We have a motor sticking out behind a robot's turret that needs a weatherproof housing. It must come off by hand for service.

Zero is the shoulder of the motor's flange, 73 mm across. Beyond it the flange has a 65 mm groove with a 65 x 2 O-ring, from 0 to 3 mm, then a male M68 x 1 thread from 3 to 12 mm. The motor is 42 mm in diameter, sits 12 mm off the flange's axis and runs from 12 to 202 mm. A cap with a plug 66.9 mm across and 7 mm long gets bonded into the far end. The whole thing passes through a 77 mm wide opening in a sheet cover.

Expect rain, hosing and knocks against door frames. Thirty a year, one per robot.

The off-centre motor decides the bore: 12 + 21 = 33 mm from the axis. A 67 mm bore clears it by 0.5 mm. Outside, 73.025 mm pipe matches the flange and passes the 77 mm opening, with a wall of 3 mm against knocks.

Pipe of 6061-T6 is therefore sawn to 229 mm, and only its mouth needs real work:

- a plain 68.2 mm seat, 3.5 mm deep with a lead-in, squeezes the O-ring's 2 mm cord into 1.6 mm, or 20 %;
- the M68 x 1 thread behind it gives 8.5 mm of engagement. Such a fine thread is shallow and leaves wall outside it;
- a 68.6 mm relief lets the threading tool run out.

With the cap's plug in, 20 mm remain free behind the motor. There are no screws: the can unscrews by hand, and the seal doesn't depend on how tight it is.

CAD program (build123d, mm):

```python
"""Turret can."""

import math
from build123d import *

CENTRE = [(0, 0)]
CAN_D, CAN_WALL, CAN_THREAD, CAN_LENGTH = 73.025, 3, 68, {"turret": 229, "shoulder": 177}
CAN_BORE = round(CAN_D - 2 * CAN_WALL)
CAN_MOUTH = (68.2, 3.5)
CAN_THREAD_L = 14
CAN_RELIEF = (68.6, 18)
AXES = {"x": Vector(1, 0, 0), "y": Vector(0, 1, 0), "z": Vector(0, 0, 1)}
CUT = Mode.SUBTRACT


def way(side):
    """The unit vector of "+x", "-y" and so on."""
    return AXES[side[-1]] * (-1 if side[0] == "-" else 1)


def across(axis, level=0):
    """The sketch plane square to an axis; its coordinates are the other two, in the order x, y, z."""
    return {"x": Plane.YZ.offset(level), "y": Plane.XZ.offset(-level), "z": Plane.XY.offset(level)}[axis[-1]]


def seats(side, level, points=CENTRE):
    """Places on a face that looks toward side, each with its z pointing out of the face."""
    plane = across(side, level)
    return [Plane(plane.from_local_coords(p), plane.x_dir, way(side)).location for p in points]


def outline(*points):
    """A face through corners (u, v) or (u, v, radius)."""
    spots, runs = [Vector(p[0], p[1]) for p in points], []
    for k, p in enumerate(points):
        here = spots[k]
        if len(p) < 3 or not p[2]:
            runs.append([here])
            continue
        back, on = (spots[k - 1] - here).normalized(), (spots[(k + 1) % len(spots)] - here).normalized()
        half = math.acos(back.dot(on)) / 2
        leg = p[2] / math.tan(half)
        runs.append([here + back * leg, here + (back + on).normalized() * (p[2] / math.sin(half) - p[2]), here + on * leg])
    edges = []
    for run, following in zip(runs, runs[1:] + runs[:1]):
        if len(run) == 3:
            edges.append(Edge.make_three_point_arc(*run))
        if (run[-1] - following[0]).length > 1e-6:
            edges.append(Edge.make_line(run[-1], following[0]))
    face = Face(Wire(edges))
    return face if face.normal_at().Z > 0 else outline(*points[::-1])


def spun(points):
    """A solid of revolution about z through (radius, z)."""
    return Solid.revolve(Plane.XZ * outline(*points), 360, Axis.Z)


def turned(axis, start, outside, inside=(), at=(0, 0), edge=0.4, mode=Mode.ADD):
    """A stepped round body. outside and inside list (diameter, where it ends) from start on; outer corners get a lead-in chamfer."""
    def stairs(rows):
        return [complex(d / 2, z) for (d, end), begin in zip(rows, [start] + [r[1] for r in rows]) for z in (begin, end)]

    rim, points = stairs(outside) + stairs(inside or [(0, outside[-1][1])])[::-1], []
    for before, here, after in zip(rim[-1:] + rim, rim, rim[1:] + rim[:1]):
        back, on = before - here, after - here
        size = min(edge, 0.45 * abs(back), 0.45 * abs(on))
        if here.real > 0 and size >= 0.3 and (on / -back).imag > 0:
            points += [here + back / abs(back) * size, here + on / abs(on) * size]
        else:
            points.append(here)
    add(seats(axis, 0, [at])[0] * spun([(p.real, p.imag) for p in points]), mode=mode)


def sink(places, profile):
    """Cuts a hole of this (radius, z) profile at each place."""
    tool = spun([(0, profile[0][1]), *profile, (0, profile[-1][1])])
    add([place * tool for place in places], mode=CUT)


def bored(places, d, depth, lead=0.5):
    """A seat with a lead-in chamfer."""
    sink(places, [(d / 2 + lead, 0), (d / 2, -lead), (d / 2, -depth)])


joint = "turret"

with BuildPart() as part:
    turned("z", 0, [(CAN_D, CAN_LENGTH[joint])], [(CAN_THREAD, CAN_THREAD_L), CAN_RELIEF, (CAN_BORE, CAN_LENGTH[joint])], edge=0)
    bored(seats("-z", 0), *CAN_MOUTH)  # the O-ring's plain seat

result = part.part
```
